- Carries the motor of a hand-held mixer and links gearbox to handle. Datum: motor axis at the front rim, z = 0, positive toward the gearbox.
- Gearbox: four 4.8 mm tapping screws at (±34, ±34), reaching z = -13. Four lugs on its cover centre it in the corners of the mouth, 43 mm from the axis.
- Stator: 70 mm diameter, z = -97 to -42, two 3.9 mm screws at (0, ±30.5).
- Commutator: 28 mm. Two 18 mm brush holders on the x axis at z = -125, each locked by a 2.9 mm screw from behind at x = ±30.
- Rear bearing in a rubber boot: 26 mm seat, floor at z = -150.5.
- Handle: two shells clamp a 4 mm thickness centred on z = -15, screws at (±26, ±58). Their opening is 81.6 mm across.
- Rear cover: joint at z = -145, screws at (0, ±26).
- Heat sink: x = ±16, z = -154.
- Baffle for the fan: rests in the mouth at z = -17.
- Leads: in from the handle through both sides at y = 21, z = -21, then back along the stator at (±30.5, 21).
- Rating plate: 28 x 46 x 0.3 mm, on the -x side, centred on z = -83.
- Cooling air flows from rear to front.
- 25 N m between gearbox and handle; live parts inside, no earth.
- 30,000 a year.

With no earth, the housing itself should insulate. Flame-retardant PA6-GF30 does that, and moulding forms all the seats in one piece.

The body is a rounded square, 81 mm across, with walls of 2.5 mm at the sides and 4.3 mm in the corners, so the round stator leaves air ways in the corners. Four thin ribs centre the stator and stop it at z = -97.

A 3 mm web at the brushes carries an open cup round the commutator, and the cup carries the rear bearing. Four windows through web and cup lead air over the commutator and brushes.

For the handle, a 64 x 128 mm plate stands out as ears. Its screws lie 63.6 mm from the axis, so 25 N m puts 25 / (4 x 0.0636) = 98 N on each. The gearbox screws bite into four corner posts, 17 mm long.

The main core pulls along the axis. Only the brush seats, lead holes and rating-plate recess need side slides.

The part in FreeCAD (millimetres):

```python
"""Motor housing."""

import math

import FreeCAD as App
import Part
from FreeCAD import Vector

DRAFT = 0.6
FLANGE = (41.5, 46, 34, 5.5)
MOTOR_CASE, MOUTH, WALL = (40.5, 40.5, 21, 17.7), (38, 38, 16, 20.5), 2.5
SEAM_Z = -145
SEAM_INSET = 1.5
BRUSH_Z = -125
RATING_PLATE, RATING_PLATE_Z = (28, 46, 0.3), -83
EAR_Z, EAR_T, EAR_HOLE, LEAD_Z, LEAD_AT, LEAD_D = -15, 4, (26, 58), -21, (30.5, 21), 5.5
STATOR_D = 70
STACK = (-97, -42)
WEB = (BRUSH_Z - 1.5, BRUSH_Z + 1.5)
CUP_D = 34
CUP_FLOOR = -137
WINDOW_D = 66
STATOR_SCREW_Y = 30.5
CAP_SCREW_Y = 26
BAFFLE_Z = -17
TAIL_Z = -148
HOLDER_D = 18
HOLDER_X = (15.5, 22, 43)
HOLDER_GROOVE_X = 30
HOLDER_POST_Z = -142
BOOT_SEAT = 26
PIP_FITTED = 2.5
SINK_X = 16
SINK_Z = -154
PILOT = 3.2
SMALL_PILOT = 2.4
SCREW_HOLE = 4.3
BOSS_D = 8.4
SMALL_BOSS_D = 6.2


def tan(degrees):
    return math.tan(math.radians(degrees))


CENTRE = (0, 0)
CORNERS = [(i * FLANGE[2], j * FLANGE[2]) for i in (-1, 1) for j in (-1, 1)]
EAR_SCREWS = [(i * EAR_HOLE[0], j * EAR_HOLE[1]) for i in (-1, 1) for j in (-1, 1)]
STATOR_SCREWS, CAP_SCREWS = ([(0, -y), (0, y)] for y in (STATOR_SCREW_Y, CAP_SCREW_Y))
SINK_SCREWS, HOLDER_SCREWS = ([(-x, 0), (x, 0)] for x in (SINK_X, HOLDER_GROOVE_X))


def post(spots, d, z0, z1, draft=0, on="XY"):
    """Round posts or holes, d across at z0, that widen toward z1 by the draft."""
    high = abs(z1 - z0)
    sign = 1 if z1 > z0 else -1
    way = Vector(sign, 0, 0) if on == "YZ" else Vector(0, 0, sign)
    solids = []
    for x, y in spots:
        start = Vector(z0, x, y) if on == "YZ" else Vector(x, y, z0)
        if draft:
            solids.append(Part.makeCone(d / 2, d / 2 + high * tan(draft), high, start, way))
        else:
            solids.append(Part.makeCylinder(d / 2, high, start, way))
    return solids


def rectangle(width, length, z):
    x, y = width / 2, length / 2
    return Part.makePolygon(
        [Vector(-x, -y, z), Vector(x, -y, z), Vector(x, y, z), Vector(-x, y, z), Vector(-x, -y, z)]
    )


def rib(width, length, z0, z1, draft):
    """A block or pocket that has this size at z0 and widens toward z1 by the draft."""
    more = 2 * abs(z1 - z0) * tan(draft)
    return Part.makeLoft(
        [rectangle(width, length, z0), rectangle(width + more, length + more, z1)], True, True
    )


def rounded_box(size, centre, radius, axis):
    """A centred box with its edges along the axis rounded."""
    box = Part.makeBox(*size, centre - Vector(*size) * 0.5)
    edges = [e for e in box.Edges if e.tangentAt(e.FirstParameter).cross(axis).Length < 1e-6]
    return box.makeFillet(radius, edges)


def barrel(outline, z, inset=0):
    """A square with bulged sides and round corners."""
    w, h, c, r = outline
    arcs = [
        Part.Arc(Vector(c, -c, z), Vector(w - r, 0, z), Vector(c, c, z)),
        Part.Arc(Vector(c, c, z), Vector(0, h - r, z), Vector(-c, c, z)),
        Part.Arc(Vector(-c, c, z), Vector(r - w, 0, z), Vector(-c, -c, z)),
        Part.Arc(Vector(-c, -c, z), Vector(0, r - h, z), Vector(c, -c, z)),
    ]
    return Part.Wire([arc.toShape() for arc in arcs]).makeOffset2D(r - inset).Wires[0]


def barrel_loft(outline, *levels):
    """Levels are z and inset."""
    return Part.makeLoft([barrel(outline, z, inset) for z, inset in levels], True, True)


def side_holes(side):
    """A brush holder's seat, the way in for the handle's leads and, on the -x side, the rating plate's recess."""
    holes = (
        post([(0, BRUSH_Z)], HOLDER_D, side * HOLDER_X[1], side * 50, on="YZ")
        + post([(0, BRUSH_Z)], HOLDER_D - 2.8, side * 10, side * HOLDER_X[1], 1, "YZ")
        + post([(LEAD_AT[1], LEAD_Z)], LEAD_D + 1, side * 30, side * 70, 1, "YZ")
    )
    if side < 0:
        recess = rounded_box(
            (50, *RATING_PLATE[:2]), Vector(-25, 0, RATING_PLATE_Z), 2, Vector(1, 0, 0)
        ).cut(barrel_loft(MOTOR_CASE, (EAR_Z - EAR_T / 2, RATING_PLATE[2]), (SEAM_Z, SEAM_INSET + RATING_PLATE[2])))
        holes.append(recess)
    return holes


def air_windows():
    """Four ways through the web and the cup, which lead the air over the commutator."""
    ends = (WEB[1], CUP_FLOOR - WALL)
    return (
        post([CENTRE], WINDOW_D, *ends, -1)[0]
        .cut(post([CENTRE], CUP_D - 2, *ends, 1))
        .cut(rib(11, WINDOW_D + 1, *ends, 1))
        .cut(rib(WINDOW_D + 1, HOLDER_D + 6, *ends, 1))
    )


ear_back = EAR_Z - EAR_T / 2

# four ribs centre the stator and carry the baffle
ribs = (
    rib(100, 1.2, BAFFLE_Z, WEB[1], 0.55)
    .fuse(rib(1.2, 100, BAFFLE_Z, WEB[1], 0.55))
    .cut(post([CENTRE], STATOR_D + 0.1, 0, STACK[0]))
    .cut(post([CENTRE], 66.6, WEB[1], STACK[0], DRAFT))
    .rotated(Vector(0, 0, 0), Vector(0, 0, 1), 45)
)

room = (
    barrel_loft(MOUTH, (0, 0), (WEB[1], 1.3))
    .fuse(barrel_loft(MOUTH, (SEAM_Z - WALL, SEAM_INSET), (WEB[0], SEAM_INSET + 0.25)))
    .fuse(post([(i * LEAD_AT[0], LEAD_AT[1]) for i in (-1, 1)], LEAD_D, *WEB))  # these keep the leads off the rotor
    .cut(ribs)
    .cut(post(STATOR_SCREWS, BOSS_D, STACK[0], WEB[1], DRAFT))
    .cut(post(CAP_SCREWS, BOSS_D, SEAM_Z, WEB[0], 1))
    .cut(post([(0, BRUSH_Z)], HOLDER_D + 2 * WALL, -50, 50, on="YZ"))
)

# ears for the handle
ears = rounded_box(
    (2 * EAR_HOLE[0] + 12, 2 * EAR_HOLE[1] + 12, EAR_T), Vector(0, 0, EAR_Z), 6, Vector(0, 0, 1)
)

housing = (
    barrel_loft(MOTOR_CASE, (0, 0.2), (ear_back, 0), (SEAM_Z, SEAM_INSET))
    .fuse(barrel_loft(MOTOR_CASE, (SEAM_Z, SEAM_INSET + 1.35), (SEAM_Z - WALL, SEAM_INSET + 1.4)))
    .fuse(post(CORNERS, 10.6, 0, ear_back, 0.7))
    .fuse(ears)
    .cut(room)
    # An open cup round the commutator carries the rear bearing in its boot
    .fuse(post([CENTRE], CUP_D + 2 * WALL, CUP_FLOOR - WALL, WEB[1], 1))
    .fuse(post([CENTRE], BOOT_SEAT + 2 * WALL, TAIL_Z - PIP_FITTED - 2, TAIL_Z + 9, 1))
    .fuse(post(SINK_SCREWS, SMALL_BOSS_D, SINK_Z, TAIL_Z + 9, DRAFT))
    .cut(post(SINK_SCREWS, SMALL_PILOT, SINK_Z, TAIL_Z + 8, -DRAFT))
    .cut(post([CENTRE], CUP_D, CUP_FLOOR, WEB[1], 1))
    .cut(post([CENTRE], CUP_D + 6, WEB[1], STACK[0], 1))
    .cut(air_windows())
    .cut(post([CENTRE], BOOT_SEAT, TAIL_Z - PIP_FITTED, BRUSH_Z, DRAFT))
    .cut(post([CENTRE], BOOT_SEAT + 2, CUP_FLOOR, CUP_FLOOR - 4, -30))
    .fuse(post(HOLDER_SCREWS, SMALL_BOSS_D, HOLDER_POST_Z, BRUSH_Z, 1))
    .cut(post(HOLDER_SCREWS, SMALL_PILOT, HOLDER_POST_Z, BRUSH_Z, -DRAFT))
    .cut(side_holes(-1))
    .cut(side_holes(1))
    .cut(post(CORNERS, 4, 0, ear_back, -DRAFT))
    .cut(post(EAR_SCREWS, SCREW_HOLE, 0, ear_back))
    .cut(post(STATOR_SCREWS, PILOT, STACK[0], WEB[1], -DRAFT))
    .cut(post(CAP_SCREWS, PILOT, SEAM_Z, WEB[0], -DRAFT))
    .removeSplitter()
)

result = housing
Part.show(result)
```
